Background: the front deck of a robot slopes away beside its water monitor. This is the right-hand sloping surface, 40 a year.

Corners in mm (forward, left, up) from the ground at the robot's middle:
- along the hood's front, unsupported: (665, -550, 530), (692, -291, 527), (705, -180, 515);
- at the nose: (1063, -180, 432), (1063, -250, 438);
- outboard: (800, -450, 515), (800, -550, 515).

All edges except those at the hood meet upright sheets and are joined tight to them from outside.

It also holds a lamp with an M12 stud at (800, -325) and an M16 cable gland at (835, -208), both square to the surface.

A firefighter steps on it with 1 kN at (740, -490). Rain and hose water run over it.

The seven corners lie in two planes that meet at about 8° along the line from (692, -291) to (800, -450). One sheet with a single shallow bend makes both, and saves a weld in the middle of a surface that is seen and walked on.

I use S355MC, 3.04 mm thick. The foot stands 60 mm from two welded edges. If each takes half over a 100 mm strip, the bending is 500 x 60 / 154 = 195 MPa. S355MC yields at 355 MPa or more, 1.8 times the bending, and takes this bend and these welds. DC01 folds and welds easily too, but may yield at as little as 140 MPa: the bending would be 1.4 times what it is sure to bear, and the step could dent the sheet. S355MC is hot-rolled, so I order it pickled, as scale would come off and take the coat with it. The upright sheets at these two edges are of DC01 in the same thickness and take the same bending, so I ask their designer to change them to S355MC too; until then the step can dent them. The strips' width is an assumption, so the step still needs a test.

The blank is laser-cut with its 12.5 and 16.5 holes. Edges that meet other sheets are trimmed to leave a corner for the outside weld; free edges are broken by 0.3 for hands and for the coating.

The surface slopes by 6° under the foot and by 14° beyond the bend, so a wet boot could slip on a smooth coat. Its top coat has anti-slip grit in it, all over except under the lamp's foot and the gland.

The part in CadQuery (millimetres):

```python
"""Right wing: S355MC, with anti-slip grit in its top coat."""

import math
import cadquery as cq

SHEET = 3.04
EDGE_BREAK = 0.3  # on the cut edges of panels and plates that a hand meets
BEND_RADIUS = 4
WELD_GAP = 0.02
NOSE_X = 1063
HALF = 550
FRONT_FOOT = (665, 530)
FRONT_TOP = (612, 915)
PROW = (673, 880)
DECK_Z, SHOULDER_X, SHOULDER_Y, PLINTH_Y, NOSE_CORNER = 515, 800, 450, 180, (250, 438)
LAMP_AT = (800, 325)
AIMING_GLAND = (835, 208)


def plane_of(a, b, c):
    """The plane through three points that run counterclockwise as seen from outside."""
    return cq.Plane(a, b - a, (b - a).cross(c - a))


def inset(points, normal, gaps):
    """A facet with each edge moved inward by its gap."""
    inward = [normal.cross(b - a).normalized() for a, b in zip(points, points[1:] + points[:1])]
    moved = []
    for k, p in enumerate(points):
        (m, d), (n, e) = (inward[k - 1], gaps[k - 1]), (inward[k], gaps[k])
        c = m.dot(n)
        moved.append(p + (m * (d - c * e) + n * (e - c * d)) * (1 / (1 - c * c)))
    return moved


def meeting(a, b, c):
    """The point that three planes share."""
    n = [p.zDir for p in (a, b, c)]
    total = cq.Vector(0, 0, 0)
    for k, p in enumerate((a, b, c)):
        total = total + n[k - 2].cross(n[k - 1]) * n[k].dot(p.origin)
    return total * (1 / n[0].dot(n[1].cross(n[2])))


def across(y):
    return cq.Plane((0, y, 0), (1, 0, 0), (0, 1, 0))


def at_x(x):
    return cq.Plane((x, 0, 0), (0, 1, 0), (1, 0, 0))


def weld(normal, other):
    """The gap at an outside corner that is welded."""
    return SHEET * math.tan(normal.getAngle(other) / 2) + WELD_GAP


def panel(plane, points, rim):
    """A flat of the sheet; rim lists the edges to break, each with its depth below the outside."""
    middles = [(points[k] + points[(k + 1) % len(points)]) * 0.5 - plane.zDir * depth for k, depth in rim]
    return (
        cq.Workplane(plane)
        .polyline([plane.toLocalCoords(p) for p in points])
        .close()
        .extrude(-SHEET)
        .edges()
        .filter(lambda e: any((e.Center() - m).Length < 0.01 for m in middles))
        .chamfer(EDGE_BREAK)
    )


# Corners of the deck
corner = cq.Vector(FRONT_FOOT[0], -HALF, FRONT_FOOT[1])
outer = cq.Vector(SHOULDER_X, -HALF, DECK_Z)
inner = cq.Vector(SHOULDER_X, -SHOULDER_Y, DECK_Z)
nose = cq.Vector(NOSE_X, -NOSE_CORNER[0], NOSE_CORNER[1])

# One half of the V-shaped front
front = plane_of(corner, cq.Vector(FRONT_TOP[0], -HALF, FRONT_TOP[1]), cq.Vector(PROW[0], 0, PROW[1]))
root = meeting(front, across(-PLINTH_Y), cq.Plane((0, 0, DECK_Z), (1, 0, 0), (0, 0, 1)))
wing_plane = plane_of(inner, nose, root)
shoulder_plane = plane_of(corner, outer, inner)
valley = meeting(wing_plane, across(-PLINTH_Y), at_x(NOSE_X))
crease = meeting(wing_plane, shoulder_plane, front)

# Flats, trimmed for the bend between them and for the corner welds
up, shoulder_up = wing_plane.zDir, shoulder_plane.zDir
angle = up.getAngle(shoulder_up)
setback = (BEND_RADIUS + SHEET) * math.tan(angle / 2)
arch_normal = (nose - inner).cross(cq.Vector(0, 0, 1))
forward = cq.Vector(1, 0, 0)
wing_points = inset(
    [crease, inner, nose, valley, root],
    up,
    [setback, weld(up, arch_normal), weld(up, forward), WELD_GAP, 0],
)
shoulder_points = inset(
    [corner, outer, inner, crease],
    shoulder_up,
    [weld(shoulder_up, cq.Vector(0, -1, 0)), weld(shoulder_up, forward), setback, 0],
)
wing = panel(wing_plane, wing_points, [(1, 0), (2, 0), (4, 0), (4, SHEET)])
shoulder = panel(shoulder_plane, shoulder_points, [(0, 0), (1, 0), (3, 0), (3, SHEET)])

# Holes for the lamp and the aiming gland
for d, (x, y) in ((12.5, LAMP_AT), (16.5, AIMING_GLAND)):
    spot = wing_plane.toLocalCoords(meeting(wing_plane, across(-y), at_x(x)))
    wing = wing.pushPoints([spot]).hole(d)
wing = wing.edges("%CIRCLE").chamfer(EDGE_BREAK)

# The bend, as long as the edges of both flats overlap
way = (inner - crease).normalized()
a, b = wing_points[0], wing_points[1]
d, c = shoulder_points[2], shoulder_points[3]
start = a + way * max(0, (c - a).dot(way))
end = b + way * min(0, (d - b).dot(way))
bend = (
    cq.Workplane(cq.Plane(start - up * SHEET, way, way.cross(up)))
    .rect((end - start).dot(way), SHEET, centered=False)
    .revolve(math.degrees(angle), (0, -BEND_RADIUS), (1, -BEND_RADIUS))
)

result = wing.union(bend).union(shoulder)
```
